Inside a surveying telescope one lens moves to and fro to focus. Design its carrier. If the lens shifts sideways by only 0.04 mm, the sight line moves by some 40 seconds of arc, and that is far too much.

The carrier runs in a brass tube with an 18 mm bore. It is driven by a 3 mm dowel pin, pressed into the carrier and pointing out sideways through a slot in the tube. Take the pin's axis as datum: it moves 6.5 mm each way, and at the eye's end of its travel a prism stands 7.3 mm behind it.

The lens is 14 mm in diameter and 3 mm thick. Its rear face belongs 3.5 mm in front of the datum, and 12 mm must stay clear behind it for the light. The telescope gets turned upside down in use. 1,000 a year.

A slide needs clearance, yet this one may not use it. So I let it run with 0.04 mm and press it to one side for good. A flat 8.3 mm from the axis leaves two edges, about 7 mm apart, which rest on the bore as in a vee. Opposite, a bought ball plunger pushes with 3 N. Slide, lens and pin weigh less than 0.1 N, so turning the telescope over changes nothing.

The body is turned from aluminium and anodised black against stray light: 17.96 mm across and 14 mm long, 7 mm each side of the pin, which leaves 0.3 mm before the prism. The lens seat is bored to 14 mm from the front and ends at a shoulder 3.5 mm before the pin; behind it the bore is 12 mm.

The pin's hole is reamed to 2.97 mm in the middle of the flat and the plunger's to 1.98 mm opposite, both in a jig, so the push acts in line with the pin.

CAD program (FreeCAD, mm):

```python
"""Focus slide. A ball plunger holds the two edges of its flat against the tube's bore, as in a vee, with 3 N: nearly fifty times the weight of slide, lens and pin.
z runs along the bore toward the eye, and the pin's axis, the datum, lies at z = 24; the pin points to +x."""

import FreeCAD as App
import Part
from FreeCAD import Vector

RIGHT = Vector(1, 0, 0)
LEFT = Vector(-1, 0, 0)
SLIP = 0.04
PIN_SEAT_D = 2.97
SMALL_PIN_SEAT_D = 1.98
FOCUS_BORE = 18
FOCUS_END = 70
FOCUS_PIN_Y = 24
SLIDE_FLAT_X = 8.3
SMALL_LENS_D = 14
FOCUS_SLIDE_HOLES = [(Vector(SLIDE_FLAT_X, 0, FOCUS_PIN_Y), LEFT, PIN_SEAT_D, 3),
                     (Vector(-FOCUS_BORE / 2, 0, FOCUS_PIN_Y), RIGHT, SMALL_PIN_SEAT_D, 3.5)]


def hole_solid(at, way, d, depth):
    r, lead = d / 2, 0.3
    hole = spin([(0, -0.4), (r + lead, -0.4), (r + lead, 0), (r, lead), (r, depth + 0.3), (0, depth + 0.3)])
    hole.Placement = App.Placement(at, App.Rotation(Vector(0, 0, 1), way))
    return hole


def spin(points):
    """A solid of revolution about Z from points (radius, z)."""
    outline = Part.makePolygon([Vector(x, 0, z) for x, z in points + points[:1]])
    return Part.Face(outline).revolve(Vector(0, 0, 0), Vector(0, 0, 1), 360)


FOCUS_LENS_Y = FOCUS_PIN_Y - 3.5


def focus_slide_blank():
    """A turned body about Z. Every outer corner is chamfered."""
    edge = 0.3
    start, end = FOCUS_PIN_Y - 7, FOCUS_PIN_Y + 7
    outside, seat, bore = (FOCUS_BORE - SLIP) / 2, SMALL_LENS_D / 2, 12 / 2
    return spin([
        (outside - edge, start), (outside, start + edge),
        (outside, end - edge), (outside - edge, end),
        (bore + edge, end), (bore, end - edge),
        (bore, FOCUS_LENS_Y + edge), (bore + edge, FOCUS_LENS_Y),
        (seat, FOCUS_LENS_Y),
        (seat, start + edge), (seat + edge, start),
    ])


slide = focus_slide_blank()
slide = slide.cut(Part.makeBox(FOCUS_BORE - SLIDE_FLAT_X, 2 * FOCUS_BORE, FOCUS_END,
                               Vector(SLIDE_FLAT_X, -FOCUS_BORE, 0)))
for hole in FOCUS_SLIDE_HOLES:
    slide = slide.cut(hole_solid(*hole))

result = slide
Part.show(result)
```
